- Ties together the top of an inspection robot's torso frame, through which a lifting column passes.
- Datum: column axis, at the plate's underside; x right, y rear.
- Four uprights, 30 square, end here at x = ±140, y = ±75, each with an M8 thread.
- A mast plate, 10 thick, ends here along y = 80, with M6 threads at x = -32, 38 and 85.
- A guide ring of 122 diameter drops in round the column from above. Its flange has four M4 screws on a 134 circle, at 45 degrees to the axes.
- A rubber buffer with an M6 stud hangs below at x = 82, y = -8. The lift can run into it with 600 N, upward.
- Indoors. One per robot, 100 a year.

Everything here lies in one plane, so a flat laser-cut plate does the job: aluminium 5052-H32, 6 thick, with threads tapped afterwards.

It measures 316 x 186, which covers the uprights with 3 mm to spare on each side. They and the mast are screwed from above, through 9 and 6.6 holes. Those clearances let the frame be squared before it is tightened.

The middle hole is 122.6, so the guide ring drops in with 0.3 all round. Its M4 screws and the buffer's stud thread into the plate itself.

The buffer's 600 N bends the strip between the middle hole and the right edge, which spans 150 between uprights. Less the stud's hole, 91 mm of width remain: 600 x 150 / 4 / (91 x 6² / 6) = 41 MPa, about a fifth of yield.

A window of 50 x 100 is cut on the left.

The model, in FreeCAD:

```python
"""Top plate, at its height in the robot: its underside is at z = 1170, not at 0."""

import math
import FreeCAD as App
import Part
from FreeCAD import Vector

UPRIGHT_AT = (140, 75)
TOP_Z, TOP_T, TOP_PLATE = 1170, 6, (316, 186)
MAST_Y = 75
MAST_T = 10
MAST_END_SCREWS = (-32, 38, 85)
TOP_BUFFER_AT = (82, -8)
GUIDE_D = 122
GUIDE_PCD = 134
CLEARANCE = {3: 3.4, 4: 4.5, 5: 5.5, 6: 6.6, 8: 9}


def polar(r, degrees):
    return r * math.cos(math.radians(degrees)), r * math.sin(math.radians(degrees))


def corners(x, y, centre=(0, 0)):
    return [(centre[0] + i * x, centre[1] + j * y) for j in (-1, 1) for i in (-1, 1)]


def circle_of(d, angles=(45, 135, 225, 315), centre=(0, 0)):
    return [(centre[0] + polar(d / 2, a)[0], centre[1] + polar(d / 2, a)[1]) for a in angles]


def above(z, points):
    return [Vector(x, y, z) for x, y in points]


def clear(d, depth, places):
    return CLEARANCE[d], depth, places


def tapped(d, depth, places):
    return d, depth, places


def drill(part, *groups):
    """Takes the holes out of the part."""
    for d, depth, places in groups:
        for place in places:
            part = part.cut(Part.makeCylinder(d / 2, depth, place - Vector(0, 0, depth)))
    return part


def rounded_plate(length, width, thickness, radius, centre):
    box = Part.makeBox(length, width, thickness, centre - Vector(length / 2, width / 2, 0))
    upright = [e for e in box.Edges if e.BoundBox.ZLength > thickness / 2]
    return box.makeFillet(radius, upright)


MAST_ENDS = [(x, MAST_Y + MAST_T / 2) for x in MAST_END_SCREWS]
TOP_TOP = TOP_Z + TOP_T
TOP_PLATE_HOLES = [
    tapped(4, TOP_T, above(TOP_TOP, circle_of(GUIDE_PCD))), tapped(6, TOP_T, above(TOP_TOP, [TOP_BUFFER_AT])),
    clear(6, TOP_T, above(TOP_TOP, MAST_ENDS)), clear(8, TOP_T, above(TOP_TOP, corners(*UPRIGHT_AT))),
]

part = rounded_plate(*TOP_PLATE, TOP_T, 10, Vector(0, 0, TOP_Z))
part = part.cut(Part.makeCylinder(GUIDE_D / 2 + 0.3, TOP_T, Vector(0, 0, TOP_Z)))
part = part.cut(rounded_plate(50, 100, TOP_T, 10, Vector(-UPRIGHT_AT[0] + 25, 0, TOP_Z)))

result = drill(part, *TOP_PLATE_HOLES)
Part.show(result)
```
